Background: a dial on a lawn mower clicks into eight settings. A sprung pin under it makes the clicks.

Heights in mm from the floor of the pin's pocket:
- The pocket is a round, slightly tapered bore, Ø6.15 half-way up, with its mouth at 22.4.
- The dial's track passes at 23.2. Its notches are 0.7 deep, with a 3 mm radius.
- The spring stands on the floor: outside 5.5, wire 0.7, free length 18, about 11.9 when the pin is in a notch. It then pushes with 11 N.
- Turning the dial pushes the pin sideways with about 12 N.
- With the dial off, pin and spring must stay together in the pocket.
- Rain and grass juice reach it.
- 30,000 a year.

A small, round, rust-free piece in these numbers is turned from Ø6 stainless bar on an automatic lathe, which cuts the nose, the thin tail and the square shoulder in one run. Cold heading doesn't suit it: from Ø6 to Ø3.8 the tail loses 1 − (3.8/6)² = 60% of its section, and one blow in an open die takes only about 30%.

The nose is a half ball of 3 mm radius, the same as the notches, so it beds in them and rides out smoothly. The body is Ø6, and its straight part is 9 mm long. All of that lies inside the pocket in use, which keeps the pin from tilting under the side push.

From tip to shoulder it measures 12 mm, which leaves the spring its 11.9 mm. Below the shoulder a tail, Ø3.8 × 5, stands inside the spring's 4.1 mm bore and centres it.

With the dial off, the spring lifts the shoulder to 18 mm. The body is then still 4 mm deep in the pocket.

The part in CadQuery (millimetres):

```python
"""Detent pin. Its tail stands in the spring and its head in the lid's pocket, with or without the dial; its tip lies on z = 0."""

import math
import cadquery as cq

DETENT_PIN, DETENT_HEAD, DETENT_TAIL = 6, 12, (3.8, 5)

r, (tail, length) = DETENT_PIN / 2, DETENT_TAIL
pin = (
    cq.Workplane("XZ")
    .moveTo(0, 0)
    .threePointArc((r * math.sqrt(0.5), r * math.sqrt(0.5) - r), (r, -r))
    .lineTo(r, -DETENT_HEAD)
    .lineTo(tail / 2, -DETENT_HEAD)
    .lineTo(tail / 2, 0.4 - DETENT_HEAD - length)
    .lineTo(tail / 2 - 0.4, -DETENT_HEAD - length)
    .lineTo(0, -DETENT_HEAD - length)
    .close()
    .revolve(360, (0, 0, 0), (0, 1, 0))
)

result = pin
```
